The power switch of a drone sits inside its body, with its lever pointing down. A finger has to move it from outside. x is from the middle of the travel, z from the floor.

- The lever is 2 x 2 and reaches from the switch's underside, z 129.2, down to z 125.6. It slides 1.5 each way along x.
- The body's skin lies from z 125 to 126.1, with a slot 9 long and 4.7 wide.
- The switch is screwed to two round posts on the skin, at x 9.5 to either side. They are 4.7 thick at the foot.
- The cap is dropped in from above before the switch is screwed down, and must not fall out afterwards.
- It shouldn't be switched by grass or by the carrying case.
- Outdoor use.
- 50,000 a year.

The skin and the switch can hold the cap between them, so it needs no fixing of its own. A plate of 11 x 6.8 mm lies on the skin and overlaps the slot by 1 mm along both sides. A stem rises to 0.15 mm under the switch, and a socket in it takes the lever with 0.12 mm of play all round at the mouth, and 0.08 mm at the lever's tip, since the socket is drafted.

The knob is 5 x 4 mm, which leaves 0.5 mm to the slot's ends at full travel. It stands only 1.4 mm proud of the belly: enough for a fingertip, and little for grass to catch. At each end of travel about 0.5 mm of the slot shows beside the plate, which I accept on a craft for dry weather. A longer plate would strike the switch's posts: at full travel this one stops about 0.15 mm short of them, less the lever's play.

It is moulded in ASA for outdoor use. The tool has two plates and parts at the plate's lower edge, and its core forms the socket. Upright outer sides could drag in the tool, so those of knob, plate and stem have 1 degree of draft, narrowing away from the parting line, which takes less than 0.05 mm off each side.

CAD program (CadQuery, mm):

```python
"""Switch cap."""

import cadquery as cq

WALL = 1.1
KEEL_Z = 125
FLOOR_Z = KEEL_Z + WALL
DECK_Z, BOARD_T = 132.4, 0.8  # top of the switch's posts, and thickness of the ears that lie on them
DECK_TOP = DECK_Z + BOARD_T
SWITCH_BODY = (11, 5.8, 4)
LEVER = 2
KNOB, CAP_PLATE = (5, 4), (11, 6.8)


def block(x, y, z0, z1, draft=0.0, r=0.0):
    """A box that has its size at z0 and narrows toward z1, with corners of radius r."""
    outline = cq.Sketch().rect(x, y)
    if r:
        outline = outline.vertices().fillet(r).reset()
    plane = cq.Plane(origin=(0, 0, z0), xDir=(1, 0, 0), normal=(0, 0, z1 - z0))
    return cq.Workplane(plane).placeSketch(outline).extrude(abs(z1 - z0), taper=draft)


top = DECK_TOP - SWITCH_BODY[2] - 0.15
cap = (
    block(*CAP_PLATE, FLOOR_Z + 0.05, FLOOR_Z + 1.1, 1, 1)  # the tool parts at its lower edge, and the outer sides narrow from there
    .union(block(*KNOB, FLOOR_Z + 0.1, KEEL_Z - 1.4, 1, 0.8))
    .union(block(2 * 2.16, 2 * 2.16, top, FLOOR_Z + 0.8, -1, 0.8))  # drawn from its narrow top down, since the upward taper fails on this small square
    .cut(block(LEVER + 2 * 0.12, LEVER + 2 * 0.12, top + 0.1, KEEL_Z - 0.1, 0.6))
)

result = cap
```
